Legs come off our drone for transport, and this part holds each one in place. The frame's aluminium socket ends in a male M28 x 1.5 thread, 9 mm long; above the thread a 3 mm neck leads to the socket's shoulder, 12 mm from the end. The leg has a 26 mm flange, 3 mm thick, that must be pulled against the end of that thread; below the flange the leg is a 22 mm tube. The leg's nose takes all bending and twist inside the socket, so you only hold its 0.13 kg against shaking and landing, about 4 N, plus whatever a hand can tighten. One person works it in thin gloves, without tools, and must not be able to lose it in the grass. Mud, rain and cold. We need 40,000 a year.

The leg asks only a few newtons; the hand asks more. At 2 N m and a friction of 0.2 it draws the nut up with some 350 N, which puts about 2 MPa on the thinnest wall, so metal isn't needed. I mould a union nut in PA6-GF30, which is stiff enough for a thread and runs on aluminium without seizing.

The nut is 23.5 mm long and 32 mm across. Its upper bore takes the M28 x 1.5 thread, which leaves a 2 mm wall round it. The thread is cut on a lathe after moulding, so the core pulls straight out instead of unscrewing.

Further down an inner shoulder narrows the bore to 22.6 mm. It presses on the leg's 26 mm flange and clears the 22 mm tube. The flange can't pass that hole, so the nut stays on the leg; it has to be slipped on before the leg's foot is fitted.

For gloved fingers two wings make it 48 mm wide. They are 4 mm thick and 13 mm high, and sit at the lower end.

The model, in FreeCAD:

```python
"""Leg collar. Winged union nut with an M28 x 1.5 thread. z points up the leg; the end of the socket's thread, where the leg's flange seats, is at z = -56."""

import math

import FreeCAD as App
import Part
from FreeCAD import Vector

TUBE_D = 22
SOCKET_END = -44
SOCKET_MOUTH = -56
LEG_THREAD = 28
LEG_TUBE_TOP = SOCKET_MOUTH - 3


def rect(width, height, radius, z):
    """The outline of a rounded rectangle, centred on the z axis."""
    x, y = width / 2, height / 2
    k = radius * (1 - math.sqrt(0.5))

    def line(a, b):
        return Part.LineSegment(Vector(*a, z), Vector(*b, z)).toShape()

    def arc(a, b, c):
        return Part.Arc(Vector(*a, z), Vector(*b, z), Vector(*c, z)).toShape()

    return Part.Wire([
        line((-x + radius, -y), (x - radius, -y)),
        arc((x - radius, -y), (x - k, -y + k), (x, -y + radius)),
        line((x, -y + radius), (x, y - radius)),
        arc((x, y - radius), (x - k, y - k), (x - radius, y)),
        line((x - radius, y), (-x + radius, y)),
        arc((-x + radius, y), (-x + k, y - k), (-x, y - radius)),
        line((-x, y - radius), (-x, -y + radius)),
        arc((-x, -y + radius), (-x + k, -y + k), (-x + radius, -y)),
    ])


def bore(diameter, start, end, draft):
    """A round pocket from start down to end; it narrows toward the end."""
    depth = start - end
    radius = diameter / 2
    end_radius = radius - depth * math.tan(math.radians(draft))
    return Part.makeCone(end_radius, radius, depth, Vector(0, 0, end))


def turned(profile):
    """A (radius, height) outline revolved about the z axis."""
    points = [Vector(r, 0, z) for r, z in profile]
    face = Part.Face(Part.makePolygon(points + points[:1]))
    return face.revolve(Vector(0, 0, 0), Vector(0, 0, 1), 360)


PLUG_FLANGE = 26
COLLAR_TOP, COLLAR_WING = SOCKET_END - 0.5, LEG_TUBE_TOP + 4
cast = False

top, end = COLLAR_TOP, LEG_TUBE_TOP - 9
collar = turned([(0, top), (16, top), (16.2, COLLAR_WING), (16.05, LEG_TUBE_TOP - 2), (13.6, LEG_TUBE_TOP - 3.5), (13.4, end), (0, end)])

inset = (COLLAR_WING - end) * math.tan(math.radians(2))
wing = Part.makeLoft([
    rect(48, 4, 1.8, COLLAR_WING),
    rect(48 - 2 * inset, 4 - 2 * inset, 1.8 - inset, end),
], True, True)
collar = collar.fuse(wing).removeSplitter()

collar = collar.cut(bore(PLUG_FLANGE + 0.56, top, LEG_TUBE_TOP, 0.52))
collar = collar.cut(bore(TUBE_D + 0.6, LEG_TUBE_TOP, end, 0.6))
if not cast:
    collar = collar.cut(Part.makeCylinder(LEG_THREAD / 2, top - SOCKET_MOUTH, Vector(0, 0, SOCKET_MOUTH)))

result = collar.removeSplitter()
Part.show(result)
```
